We need a carrier for the electronics in a small aircraft's fuselage. It also has to spread 8 W of heat from the radio.

Datum: x forward from the wing's leading edge, y left, z up from the ground. It hangs on the right face of a plywood keel, at y = 15, by M3 bolts at x = -170, -226 and -290, z = 68. Frames stand at x = -156 and -306. The right wall is at y = -41 in front and -36.5 at the rear.

- Radio, 80 x 40 x 15, below z = 58: M2 holes 50 x 15 apart, centred on (-260, -12).
- Autopilot, above: M3 on a 30.5 square round (-250, -14).
- Power board, above: M3 at x = -163.5 and -197, y = 5.5 and -18.
- Both boards stand on 8 mm clinched standoffs that need 4.2 mm holes.
- A servo lead passes down at about (-177, 0).

Everything together weighs about 90 g and sees 45 g in a landing. Yearly need: 200.

Heat settles the material: a plastic tray would leave the radio's 8 W in one spot. A sheet of 5052-H32 spreads it, and laser cutting with one bend needs no tool of its own.

The tray is 1.5 mm thick, 142 mm long and reaches from the keel to y = -35, just short of the wall at the rear. One flange turns up to z = 73 against the keel and has the three 3.4 mm bolt holes. The bend's inner radius is 1.5 mm, equal to the thickness.

In a landing, the 90 g and the tray's own 30 g or so, at 45 g, are 53 N, about 27 mm from the keel. That gives 1.4 N m on a section of 142 × 1.5² / 6 = 53 mm³, or 27 MPa, far below yield.

Eight 4.2 mm holes take the standoffs, and four of 2.4 mm the radio's screws. A 22 × 34 mm window under the power board lets the servo lead down. The two corners by the wall are rounded to 4 mm.

The model, in CadQuery:

```python
"""Equipment tray. Aluminium, bolted to the keel by its flange; it spreads the radio's heat."""

import cadquery as cq

KEEL_Y = 15  # its right face
TRAY_Z, TRAY_T, TRAY_X, TRAY_EDGE, TRAY_FLANGE = 58, 1.5, (-300, -158), -35, 15
TRAY_BOLTS, TRAY_BOLT_Z = (-170, -226, -290), 68
STANDOFF_D = 4.2
BOARD_AT = (-191, -10.5)
BOARD_HOLES = [(x, y) for x in (27.5, -6) for y in (16, -7.5)]  # from the power board's centre
PILOT_AT = (-250, -14)
PILOT_HOLES = 30.5
RADIO_AT = (-260, -12)
RADIO_HOLES = (50, 15)


def square(centre, sizes):
    """Four places round a centre."""
    return [(centre[0] + i * sizes[0] / 2, centre[1] + j * sizes[1] / 2) for i in (1, -1) for j in (1, -1)]


def tray_holes():
    standoffs = [(BOARD_AT[0] + x, BOARD_AT[1] + y) for x, y in BOARD_HOLES] + square(PILOT_AT, (PILOT_HOLES, PILOT_HOLES))
    return standoffs, square(RADIO_AT, RADIO_HOLES)


edge = KEEL_Y - 2 * TRAY_T
tray = (
    cq.Workplane("YZ", origin=(TRAY_X[0], 0, 0))
    .moveTo(TRAY_EDGE, TRAY_Z)
    .lineTo(edge, TRAY_Z)
    .tangentArcPoint((KEEL_Y, TRAY_Z + 2 * TRAY_T), relative=False)
    .lineTo(KEEL_Y, TRAY_Z + TRAY_FLANGE)
    .lineTo(KEEL_Y - TRAY_T, TRAY_Z + TRAY_FLANGE)
    .lineTo(KEEL_Y - TRAY_T, TRAY_Z + 2 * TRAY_T)
    .tangentArcPoint((edge, TRAY_Z + TRAY_T), relative=False)
    .lineTo(TRAY_EDGE, TRAY_Z + TRAY_T)
    .close()
    .extrude(TRAY_X[1] - TRAY_X[0])
    .edges("|Z and <Y")
    .fillet(4)
)

for places, d in zip(tray_holes(), (STANDOFF_D, 2.4)):
    tray = tray.cut(
        cq.Workplane("XY", origin=(0, 0, TRAY_Z)).pushPoints(places).circle(d / 2).extrude(TRAY_T)
    )

window = (
    cq.Workplane("XY", origin=(BOARD_AT[0] + 11, BOARD_AT[1] - 3, TRAY_Z))
    .rect(22, 34)
    .extrude(TRAY_T)
    .edges("|Z")
    .fillet(6)
)
bolts = (
    cq.Workplane("XZ", origin=(0, KEEL_Y, 0))
    .pushPoints([(x, TRAY_BOLT_Z) for x in TRAY_BOLTS])
    .circle(3.4 / 2)
    .extrude(2 * TRAY_T)
)

result = tray.cut(window).cut(bolts)
```
